Each load roller of a pallet stacker turns on two ball bearings 6204, on a fixed axle between two steel links. A ring is needed on each side, between link and bearing.

- Axle diameter: 19.98 mm.
- Gap between the link's face and the bearing's: 2.5 mm nominal.
- The ring may touch only the bearing's inner ring, whose face ends at 28.6 mm diameter. The outer ring and seal beyond it turn.
- It passes the roller's side thrust to the link: up to 2.2 kN when the laden truck turns.
- The roller must turn freely after assembly, with no more than 0.3 mm of end play in all.
- It is slid on by hand, near a wet-mopped floor.
- 1,200 a year.

At 2.4 mm wide, the ring leaves 0.1 mm on each side of the roller, or 0.2 in all: free to turn, and inside the 0.3 allowed, but only at nominal sizes. A bearing 6204 may be up to 0.12 narrower than its nominal 14, so two of them can bring the play to 0.44, which is 0.14 too much. The ring's width alone can't prevent that: the play must be measured with a feeler gauge at assembly, and where it is over 0.3, a shim ring 20 x 28 x 0.2 goes between one ring and its link.

The outside diameter is 27, so the ring stays 0.8 mm inside the edge of the bearing's inner ring all round and can't rub on the seal. The bore of 20.2 slides over the axle by hand. All edges have 0.3 mm chamfers. The faces left between them, from 20.8 to 26.4 diameter, measure 208 mm², so 2.2 kN presses with 11 MPa. Strength isn't a concern, and the steel can be chosen for cutting.

I turn and bore it on the bar in free-cutting 11SMnPb30, part it off and face it to width, since the width sets the play. At 1,200 a year that needs no tool of its own. Tumbling removes burrs, and zinc plating protects it from the damp.

The part in build123d (millimetres):

```python
"""Axle ring. Stands between the link and the bearing's inner ring."""

from build123d import *

LEG_W = 110
LOAD_W = 80
LINK_T = 12
LINK_PLAY = 0.5
AXLE_L = LEG_W - 2 * LINK_PLAY
AXLE_RING_T = (AXLE_L - 2 * LINK_T - LOAD_W) / 2 - 0.1


def outline(*corners, mode=Mode.ADD):
    """A polygon in the open sketch; a third number rounds that corner."""
    with BuildSketch() as shape:
        Polygon(*(c[:2] for c in corners), align=None)
        for x, y, *radius in corners:
            if radius:
                fillet(shape.vertices().sort_by_distance((x, y, 0))[0], radius[0])
    add(shape.sketch, mode=mode)


def spun(profile, at=Location(), mode=Mode.ADD):
    """A body of revolution from (radius, z) corners."""
    with BuildSketch(Plane(at * Location(Plane.XZ))) as half:
        outline(*profile)
    revolve(half.sketch, Axis(at), mode=mode)


def ring_profile(bore, outside, length, edge):
    """Half section of a ring whose four edges are chamfered."""
    a, b = bore / 2, outside / 2
    return [(a + edge, 0), (b - edge, 0), (b, edge), (b, length - edge), (b - edge, length), (a + edge, length), (a, length - edge), (a, edge)]


def ring(bore, outside, length, edge=0.3):
    with BuildPart() as part:
        spun(ring_profile(bore, outside, length, edge))
    return part.part


AXLE_RING = (20.2, 27)

result = ring(*AXLE_RING, AXLE_RING_T)
```
